Behind the front air slots of a robot's plastic cover we need a screen. It must let warm air out and keep fingers and scraps of torn paper sack away from a belt drive.

There are eight slots in a flat face that leans 29 degrees from upright. Measured on the face from the middle of the group, they stand in two columns at 54 mm left and right and in four rows 32 mm apart. Each is about 93 mm long and 14 mm high. They are cut through the 3.5 mm wall on a slant, so on the inside they come out 5 mm further left, seen from the front, and 2 mm lower. The screen lies against the inside of the face and must be held from there, with nothing showing in front. A bar across the inside leaves no room more than about 56 mm below the group's middle. It carries no load beyond a pushed finger. Fitters will blow it clean with air. We build 60 robots a year, with one screen each.

The slots cover an area of about 201 x 110 mm. A sheet of 212 x 126, set high to clear the bar, reaches about 17 mm past them at the top. At the sides it reaches 5 mm past them, but only if it is glued 5 mm left of the group's middle, where the slots come out on the inside. Glued in the middle, it would end level with the slots on the left, and the glue would have no hold beside them. Below, it can only end about level with the lowest slots. It is glued to the plastic along the sides and top, so no screw shows.

I cut it by laser from 0.8 mm stainless 304. It needs no paint, which would narrow the holes, and it stands repeated cleaning. At this thickness it stays flat on the face without a frame.

The holes are 5 mm, small enough to stop a fingertip and most scraps. At 8 mm pitch there are 3 mm of metal between them and 31% of the pattern is open. There are 25 columns and 14 rows. The pattern stops about 8 mm from the edge, so the glue has plain metal to hold.

The part in build123d (millimetres):

```python
"""Vent mesh.

The origin is the sheet's middle, 7 above and 5 left of the slot group's middle, seen from the front.
x runs to the right, y up the face and z outward, toward the plastic.
"""

from build123d import *

MESH, MESH_HOLE, MESH_PITCH = (212, 126, 0.8), 5, 8


def grid(dx, dy, nx=2, ny=2):
    return [((i - (nx - 1) / 2) * dx, (j - (ny - 1) / 2) * dy) for i in range(nx) for j in range(ny)]


across, high = (int((size - 12) / MESH_PITCH) for size in MESH[:2])
with BuildPart() as mesh:
    holes = [Wire.make_circle(MESH_HOLE / 2, Plane((*p, 0))) for p in grid(MESH_PITCH, MESH_PITCH, across, high)]
    extrude(Face(Wire.make_rect(*MESH[:2]), holes), amount=MESH[2], dir=(0, 0, 1))

result = mesh.part
```
